A bracket on the robot's cross beam carries the rest for the brush head. You have the piece of it that lies against the beam.

Datum: the middle of the beam's front face.
- The beam is 40 mm high, with two slots for M5 nuts, 10 mm above and 10 mm below the datum. Washers are 10 mm across.
- Two side cheeks stand with their inner faces 43 mm left and right of the datum.
- A cross bar between the cheeks has its top 33 mm below the datum.
- Nothing may rise above the beam's top.

The head presses down with about 175 N, 135 mm ahead of the beam. The pieces become one permanent bracket, which will not come out perfectly true, yet must still go onto the slots. It works in spray. 300 a year.

The plate fills the space between its neighbours: 86 mm wide between the cheeks and 53 mm high, from the cross bar to the beam's top. I laser-cut it from 6 mm 6061-T6, which welds to the other pieces; the finished bracket is powder-coated.

Four screws hold it, two in each slot, 29 mm either side of the middle. That leaves 14 mm from a screw's centre to the cheek, enough for the washer and a weld.

The head's moment is 175 N x 135 mm = 24 N m. Taken about the beam's lower edge, each upper screw pulls with about 350 N, which is light for M5. The holes are 6 mm, so each screw has 0.5 mm of play all round for the distortion from welding.

CAD program (build123d, mm):

```python
"""Centre back."""

from build123d import *

SIDES = (1, -1)
SERIES_20 = (20, 6.2, 1.8, 11, 3.4, 4, 4.2, 2)
FRAME_Z, CELL = 146, SERIES_20[0]
SLOTS_Z = (FRAME_Z + CELL / 2, FRAME_Z - CELL / 2)
FRAME_TOP = FRAME_Z + CELL
BASE = 6
CENTRE_WIDTH, CHEEK, CENTRE_SCREWS, SEAT_Z = 106, 10, 29, 113
CENTRE_INSIDE = CENTRE_WIDTH - 2 * CHEEK

with BuildPart() as back:
    with BuildSketch():
        with Locations((0, (FRAME_TOP + SEAT_Z) / 2 - FRAME_Z)):
            Rectangle(CENTRE_INSIDE, FRAME_TOP - SEAT_Z)
        with Locations(*[(s * CENTRE_SCREWS, z - FRAME_Z) for s in SIDES for z in SLOTS_Z]):
            Circle(6 / 2, mode=Mode.SUBTRACT)
    extrude(amount=BASE)

result = back.part
```
